Two optical heads and a small lifting drive share one support above an instrument's deck. 600 a year. Datum: the first head's axis; x forward, y right, mm.

- Rests on four M4 pillars, 38 tall: (0, -34), (91, 42), (91, 146), (-12, 146).
- Two 6 mm rods from the deck, at (-44, 25) and (-44, 69), fix its position.
- First head: 48 square on top; lens tube spigot 29; M3 screws from below at y ±18.5.
- Second axis (0, 94): a 22 mm tube from below, M3 at y ±18.5 from it.
- A light-tight housing, 132 square, centred at (40, 94), stands on top with M4 screws on a 118 square. This part is its floor.
- NEMA 11 motor on top at (-44, 47): pilot 22, M2.5 on 23, screws from below. Thrust 90 N at most.
- A switch hangs below on M3 at (17.5, 37.5) and (17.5, 56.5).

Both heads must stay in line with what lies under the deck, so one plate holds them and the holes for rods, heads and motor are cut in one set-up. The 6.03 mm rod holes place the plate to 0.015 mm; the four pillars only bear it.

I use 8 mm aluminium, laser-cut to an outline that follows the head, the housing and the motor. The motor overhangs the nearest pillars by about 38 mm: 90 N makes 3.4 N m at most, and the 60 mm wide neck sees about 5 MPa.

Pillar screws are countersunk, since the housing covers three of them. The motor's screw holes are counterbored from below to leave 5 mm, so short screws do. The switch's threads are blind, 5.8 mm deep, because they lie under the housing and a through hole would let light in. The whole plate is anodised black.

The model, in CadQuery:

```python
"""Bridge. Carries both read heads and the lifting drive. The guide rods place it over the deck, and four posts bear it.
Drawn from the instrument's origin: the first head's axis stands at x 74, y -40, and the underside at z 214."""

import math
import cadquery as cq

PITCH = {2.5: 0.45, 3: 0.5, 4: 0.7, 5: 0.8, 6: 1.0, 8: 1.25}
CLEAR = {2.5: 2.9, 3: 3.4, 4: 4.5, 6: 6.6}
SLIP = 0.03
LEAD = 0.4


def square(a, b=None, centre=(0, 0)):
    """The corners of an a by b pattern."""
    return [(centre[0] + i * a / 2, centre[1] + j * (b or a) / 2) for i in (-1, 1) for j in (-1, 1)]


def polar(r, angle, centre=(0, 0)):
    return centre[0] + r * math.cos(math.radians(angle)), centre[1] + r * math.sin(math.radians(angle))


def pair(centre, pitch, angle=0):
    return [polar(s * pitch / 2, angle, centre) for s in (-1, 1)]


NEMA11 = 23
PILOT = 22
SENSOR_PITCH = 19
X_READ, Y_READ, Y_LUMI = 74, -40, 54
PORT_PITCH = 37
AXES = [(X_READ, Y_READ), (X_READ, Y_LUMI)]
Z_BRIDGE, BRIDGE_POSTS = (214, 222), [(X_READ, Y_READ - 34), (165, Y_LUMI - 52), (165, Y_LUMI + 52), (62, Y_LUMI + 52)]
HEAD = 48
HEAD_SPIGOT = 29
SHIELD_MOTOR = (30, (Y_READ + Y_LUMI) / 2)
GUIDE_RODS = pair(SHIELD_MOTOR, 44, 90)
ROD_D = 6
ARM_W = 24
SHIELD_FLAG = (X_READ + ARM_W / 2, SHIELD_MOTOR[1], Z_BRIDGE[0] - 8.5)
SHIELD_SENSOR = (SHIELD_FLAG[0] + 5.5, SHIELD_FLAG[1])
FILTER_R = 40
LUMI_AT = (X_READ + FILTER_R, Y_LUMI)
LUMI = 132
LUMI_SCREWS = square(118, centre=LUMI_AT)
MOTOR_GRIP = 5


def tap_drill(m, depth):
    """A blind thread upwards from the origin, drilled two pitches deeper."""
    core = round(m - PITCH[m], 2) / 2
    end = depth + 2 * PITCH[m]
    return (
        cq.Workplane("XZ")
        .polyline([(0, 0), (m / 2, 0), (m / 2, depth), (core, depth), (core, end),
                   (0, end + core * math.tan(math.radians(20)))])
        .close()
        .revolve(360, (0, 0, 0), (0, 1, 0))
    )


def around(centre, size):
    return [(c - s / 2, c + s / 2) for c, s in zip(centre, size)]


(low, top), t = Z_BRIDGE, Z_BRIDGE[1] - Z_BRIDGE[0]
((left, nose), (near, far)), (back, front) = around(LUMI_AT, (LUMI, LUMI)), around(AXES[0], (HEAD, HEAD))[0]
(tail, _), (first, last) = around(SHIELD_MOTOR, (32, 60))
inner_corners = [(back, first), (front, near), (left, last)]


def is_inner(edge):
    c = edge.Center()
    return any(math.dist(p, (c.x, c.y)) < 1e-4 for p in inner_corners)


underside = cq.Workplane("XY", origin=(0, 0, low))
upper_face = cq.Workplane("XY", origin=(0, 0, top))

bridge = (
    underside
    .polyline([(tail, first), (back, first), (back, -82), (front, -82), (front, near), (nose, near), (nose, far), (left, far), (left, last), (tail, last)])
    .close()
    .extrude(t)
    .edges("|Z").filter(lambda e: not is_inner(e)).fillet(3)
    .edges("|Z").filter(is_inner).fillet(4)
)

# Bores with a lead, and seats for ISO 10642 heads
bridge = (
    bridge.copyWorkplane(upper_face)
    .pushPoints(GUIDE_RODS).cskHole(ROD_D + SLIP, ROD_D + SLIP + 2 * LEAD, 90)
    .pushPoints(AXES[:1]).cskHole(HEAD_SPIGOT, HEAD_SPIGOT + 2 * LEAD, 90)
    .pushPoints([AXES[1], SHIELD_MOTOR]).cskHole(PILOT + 0.1, PILOT + 0.1 + 2 * LEAD, 90)
    .pushPoints(BRIDGE_POSTS).cskHole(CLEAR[4], 2.24 * 4 + 0.2, 90)
)

# Plain through holes
bridge = (
    bridge.copyWorkplane(upper_face)
    .pushPoints(LUMI_SCREWS).hole(4)
    .pushPoints(pair(AXES[0], PORT_PITCH, 90)).hole(CLEAR[3])
    .pushPoints(pair(AXES[1], PORT_PITCH, 90)).hole(3)
    .pushPoints(square(NEMA11, centre=SHIELD_MOTOR)).hole(CLEAR[2.5])
)

# Motor screw heads, sunk from below
bridge = (
    bridge.copyWorkplane(underside)
    .pushPoints(square(NEMA11, centre=SHIELD_MOTOR))
    .circle(5 / 2)
    .cutBlind(t - MOTOR_GRIP)
)

# Sensor threads, from below
for x, y in pair(SHIELD_SENSOR, SENSOR_PITCH, 90):
    bridge = bridge.cut(tap_drill(3, 5.8).translate((x, y, low)))

result = bridge
```
